Two driven rolls in line push steel welding wire of 0.8 to 1.6 mm into a conduit with 100 N in all, each under a plain 26 mm ball bearing that presses the wire down with up to 409 N; friction on the wire is about 0.15. The roll sits on a 9.97 mm shaft with a 3 x 3 mm key, between a 13 mm collar and a thumb screw with a 15 mm head, and the shaft ends 11.5 mm from the collar. The wire's guides lie 3 mm from the collar and 14.7 mm above the shaft's axis, and every size must run within 0.2 mm of that line; users in dusty shops should change between thin and thick wire without a spare roll, and 800 rolls are needed a year.

Friction decides the groove. A 60° V doubles the grip of a flat rim, so each roll pushes with 0.3 of its pinch, and 50 N needs 50/0.3 = 167 N.

One groove cannot hold all sizes near the guides' line, so there are two, 3 mm from either face: 1.35 mm deep for 1.2 to 1.6 mm wire, and 0.75 mm deep for 0.8 to 1.0 mm. Turning the roll over brings the other into line. On a 30 mm rim the wire's centre then lies 0.1 to 0.5 mm below the edge, and every size stands at least 0.1 mm proud, so the bearing presses on wire and not on the roll.

The width is 12 mm, 0.5 mm more than the shaft's seat, so the thumb screw clamps the roll against the collar. The keyway runs right through, to suit both positions. The roll is turned from 42CrMo4, hardened against wear by the steel wire, and ground in its 10 mm bore. Six 3.5 mm holes pass through the web.

CAD program (OpenSCAD, mm):

```openscad
// Drive roll. Two V grooves; the roll turns over for the second.
// z = 0 is the guides' line; the face at z = -3 lies on the shaft's collar, as drawn for thick wire.

$fn = 96;
eps = 0.01;

ROLL_D = 30;
ROLL_Z = [-3, 9];
ROLL_GROOVES = [0, 6];
GROOVE_DEEP = [1.35, 0.75];  // for 1.2 to 1.6 and 0.8 to 1.0 wire
GROOVE_TIP = 0.4;
GROOVE_ANGLE = 60;
ROLL_HOLES = [19, 6, 3.5];  // circle, count, size
ROLL_KEYWAY = [3, 6.4];
B6900 = [10, 22, 6, 13.8];


// A bore with a DIN 6885 keyway toward +x.
module keyed_bore(d, key, to, z0, z1) {
    translate([0, 0, z0 - eps])
        linear_extrude(z1 - z0 + 2 * eps) {
            circle(d = d);
            translate([0, -key / 2]) square([to, key]);
        }
}


r = ROLL_D / 2;
z0 = ROLL_Z[0];
z1 = ROLL_Z[1];

function half(above) = GROOVE_TIP / 2 + above * tan(GROOVE_ANGLE / 2);

grooves = [
    for (i = [0 : len(ROLL_GROOVES) - 1])
        let (z = ROLL_GROOVES[i], deep = GROOVE_DEEP[i])
            each [
                [r, z - half(deep)],
                [r - deep, z - half(0)],
                [r - deep, z + half(0)],
                [r, z + half(deep)]
            ]
];

difference() {
    rotate_extrude()
        polygon(concat(
            [[0, z0], [r - 0.4, z0], [r, z0 + 0.4]],
            grooves,
            [[r, z1 - 0.4], [r - 0.4, z1], [0, z1]]
        ));

    keyed_bore(B6900[0], ROLL_KEYWAY[0], ROLL_KEYWAY[1], z0, z1);

    for (i = [0 : ROLL_HOLES[1] - 1])
        rotate([0, 0, 30 + i * 360 / ROLL_HOLES[1]])
            translate([ROLL_HOLES[0] / 2, 0, z0 - eps])
                cylinder(d = ROLL_HOLES[2], h = z1 - z0 + 2 * eps);
}
```
